- Holds a soldering iron on a small slide, so that an air cylinder lowers it, and only a spring and the iron's own weight press it on the joint.
- Datum: barrel axis at the holder's mid-height; x right, y to the rear, z up along the iron.
- Barrel: 15 mm seat, clamped over 22 mm between its shoulder and the handle; an M3 screw from the left keeps it from turning.
- Slide runner behind, face at y = 6, centred at x = 22: M3 threads 3 deep, 15 across and 10 high.
- Cylinder rod at (22, -1), with a shoulder screw 4 x 25, head 7 mm. Its rod end stands 5 mm above the holder, which floats that far.
- Spring: 5.5 mm outside, 21 free, 0.24 N/mm; wanted 1.4 to 2.6 N.
- Wire needle's rod, 5 mm, at (0, -18), locked by a thumb screw from the front.
- Loads: 25 N pull; up to 5 W of heat from the barrel.
- 200 a year.

Three parallel bores and a flat runner seat belong in one solid piece, so I mill it from 6061 bar, which also spreads the barrel's heat. It is anodised. Height is 22 mm, as the barrel's clamping asks.

The 15 mm bore has at least 3 mm of wall round it. In front, an ear carries the 5 mm needle rod and its M3 thread; to the right, a 12.5 mm thick arm bolts to the runner.

The spring sits in a pocket 5.8 wide and 10 deep. With the rod end 5 mm above, it is 15 mm long and gives 6 x 0.24 = 1.4 N; after the full float it is 10 mm long and gives 2.6 N. The shoulder screw passes a 4.3 mm hole, and its head lifts the holder from a recess below.

The runner's screws are sunk 3 mm. An M3 x 12 then grips 9.5 mm and enters the runner by 2.5, half a millimetre short of the floor.

The part in OpenSCAD (millimetres):

```openscad
// Iron holder. Here z = 0 lies at the iron's tip, 94 below the brief's datum; x and y are the same.

$fn = 96;
eps = 0.01;

CLEAR_3 = 3.4;  // ISO 273, medium
SPOT_3 = 6;  // counterbores for ISO 4762 heads
SPOT_4 = 8;
LEAD_IN = 0.5;
FLOAT = 5;
RAIL_ALONG = 10;
RAIL_ACROSS = 15;
SLIDE_AT = 22;
ROD_N = -1;
HOLDER_S = [83, 105];
HOLDER_D = 26;
HOLDER_N = [-6.5, 6];
HOLDER_END = 33.5;
SPRING_SEAT = [5.8, 10];  // diameter, depth
STEM_D = 4;
STEM_L = 25;
HOLDER_SUNK = 3;  // the heads of the runner's screws lie flush, and their tips stay 0.5 off the floors of its holes
HOLDER_MID = (HOLDER_S[0] + HOLDER_S[1]) / 2;
STEM_HEAD_S = HOLDER_S[1] + FLOAT - STEM_L;
BARREL_SEAT = 15;
NEEDLE_ROD_N = -18;
NEEDLE_ROD_D = 5;
NEEDLE_ARM_EDGE = 7;

UP = [0, 0, 0];
DOWN = [180, 0, 0];
RIGHT = [0, 90, 0];
BACK = [-90, 0, 0];

low = HOLDER_S[0];
top = HOLDER_S[1];
front = HOLDER_N[0];
back = HOLDER_N[1];
r = HOLDER_D / 2 - 1.5;
ear = NEEDLE_ROD_N - NEEDLE_ARM_EDGE;

function unit(v) = v / norm(v);

// The arc of radius r that rounds the corner at p, between its neighbours.
function arc(before, p, after, r) =
    let (
        a = unit(before - p),
        b = unit(after - p),
        half = acos(a * b) / 2,
        m = unit(a + b),
        centre = p + m * r / sin(half),
        middle = atan2(-m[1], -m[0]),
        swing = sign(b[0] * a[1] - b[1] * a[0]) * (90 - half),
        n = ceil($fn * (180 - 2 * half) / 360)
    )
    [for (i = [0 : n])
        let (t = middle + swing * (2 * i / n - 1))
        centre + r * [cos(t), sin(t)]];

// The outline within corners [x, y, radius].
module contour(points) {
    n = len(points);
    function at(k) = [points[k % n][0], points[k % n][1]];
    polygon([for (k = [0 : n - 1]) each arc(at(k + n - 1), at(k), at(k + 1), points[k][2])]);
}

module drilled(at, way, d, depth)
    translate(at) rotate(way) translate([0, 0, -eps])
        cylinder(d = d, h = depth + eps);

module counterbored(at, way, sunk, depth) {
    drilled(at, way, SPOT_3, sunk);
    drilled(at, way, CLEAR_3, depth);
}

// An H7 bore with a lead-in.
module seat(at, way, d, depth) {
    drilled(at, way, d, depth);
    translate(at) rotate(way) translate([0, 0, -eps])
        cylinder(r1 = d / 2 + LEAD_IN + eps, r2 = d / 2, h = LEAD_IN + eps);
}

module holder()
    difference() {
        translate([0, 0, low])
            linear_extrude(top - low)
                contour([
                    [-r, r, 10],
                    [r - 2.5, r, 2.5],
                    [r - 2.5, back, 2.6],
                    [HOLDER_END, back, 1],
                    [HOLDER_END, front, 1],
                    [r - 2, front, 3.5],
                    [5, ear, 3],
                    [-5, ear, 3],
                    [-r, front, 8]
                ]);

        seat([0, 0, low], UP, BARREL_SEAT, top - low + eps);
        drilled([-r, 0, HOLDER_MID], RIGHT, 3, r - BARREL_SEAT / 2 + 0.5);  // its screw pins the barrel

        drilled([SLIDE_AT, ROD_N, top], DOWN, STEM_D + 0.3, top - low + eps);
        drilled([SLIDE_AT, ROD_N, top], DOWN, SPRING_SEAT[0], SPRING_SEAT[1]);
        drilled([SLIDE_AT, ROD_N, low], UP, SPOT_4, STEM_HEAD_S - low);

        seat([0, NEEDLE_ROD_N, top], DOWN, NEEDLE_ROD_D, top - low + eps);

        for (a = [-1, 1], b = [-1, 1])
            counterbored(
                [SLIDE_AT + a * RAIL_ACROSS / 2, front - 3, HOLDER_MID + b * RAIL_ALONG / 2],
                BACK, HOLDER_SUNK + 3, back - front + 3 + eps
            );

        drilled([0, ear, HOLDER_MID], BACK, 3, NEEDLE_ARM_EDGE - 1);
    }

holder();
```
